Behind each plug of a duplex fibre pair, a boot must keep a 3 mm cord from kinking where it leaves the crimp; the cord shouldn't bend tighter than 30 mm radius. Taking the plug's back face as zero, the boot covers a hexagonal crimp 3.35 mm across flats and 3.8 mm over its corners up to 4.5 mm, then a shrink tube 4.1 mm in diameter to 7.5 mm, which narrows to 3.3 mm at 9 mm and ends at 14.5 mm on the jacket. It is pushed on from behind by hand and must stay put without glue, beside a twin 6.25 mm away, and end within 32 mm; 400,000 are needed a year.

The boot has to stretch over a 4.1 mm step and then flex with the cord, so it is moulded in TPE on a core pin, which can be stripped out of the soft part.

A bead inside the front end holds it. The bore there is 3.5 mm and sits on the crimp, ahead of the 4.1 mm shoulder, so a backward pull draws the bead against that shoulder. Over the shrink tube the bore is 3.9 to 3.8 mm and grips by stretch. It then clears the jacket, and closes to 2.8 mm at the tail.

Outside, it tapers from 5.4 to 4.2 mm over 27 mm, so it gets softer toward the cord. The twin boots keep 0.85 mm between them. Four rows of 0.4 mm slots, each row a quarter turn from the last, let it bend both ways while the webs between carry pull. The bend radius under a side load is still to be tested.

The model, in OpenSCAD:

```openscad
/* LC boot. */

$fn = 96;

JACKET_D = 3.0;
LC_SLEEVE_D = 3.8;
LC_CRIMP_AF = 3.35;
LC_CRIMP_L = 4.5;
SHRINK_WALL = 0.15;
LC_BOOT_D = 5.4;
LC_BOOT_L = 27;
LC_BOOT = [[LC_BOOT_D, 0], [5.2, 12], [4.2, LC_BOOT_L]];
LC_BOOT_FILLET = 0.3;
LC_SLOTS = [15.5, 1.8, 4, 0.4, 2.4];  // first, pitch, rows, width, web
BOOT_GRIP_D = 2.8;
SHRUNK_D = LC_SLEEVE_D + 2 * SHRINK_WALL;
// grips the crimp, ahead of the sleeve's round end
LC_BOOT_BEAD = [
    [LC_SLEEVE_D, 0],
    [LC_CRIMP_AF + 0.15, 0.6],
    [LC_CRIMP_AF + 0.15, LC_CRIMP_L - 0.3]
];
LC_BOOT_BORE = [
    each LC_BOOT_BEAD,
    [SHRUNK_D - 0.2, LC_CRIMP_L],
    [SHRUNK_D - 0.3, 8],
    [JACKET_D + 0.5, 11],
    [JACKET_D + 0.2, LC_BOOT_L - 5],
    [BOOT_GRIP_D + 0.05, LC_BOOT_L - 4],
    [BOOT_GRIP_D, LC_BOOT_L]
];

function reversed(list) = [for (i = [len(list) - 1 : -1 : 0]) list[i]];

// The (diameter, z) corners of a fillet between a cone and its flat top.
function rounded_tip(base, tip, r, steps = 24) =
    let (
        lean = atan2((base[0] - tip[0]) / 2, tip[1] - base[1]),
        x = tip[0] / 2 - r * (1 - sin(lean)) / cos(lean),
        z = tip[1] - r
    )
    [for (i = [0 : steps])
        let (a = lean + (90 - lean) * i / steps)
        [2 * (x + r * cos(a)), z + r * sin(a)]];

// A round body from the (diameter, z) corners of its section.
module revolved(outline) {
    rotate_extrude()
        polygon([for (p = outline) [p[0] / 2, p[1]]]);
}

module lc_boot(outside, bore, slots) {
    first = slots[0];
    pitch = slots[1];
    rows = slots[2];
    width = slots[3];
    web = slots[4];

    difference() {
        revolved([
            outside[0],
            outside[1],
            each rounded_tip(outside[1], outside[2], LC_BOOT_FILLET),
            each reversed(bore)
        ]);
        for (row = [0 : rows - 1], side = [0, 180])
            translate([0, 0, first + row * pitch])
                rotate(90 * (row + 1) + side)
                    translate([web / 2, -4, 0])
                        cube([4, 8, width]);
    }
}

lc_boot(LC_BOOT, LC_BOOT_BORE, LC_SLOTS);
```
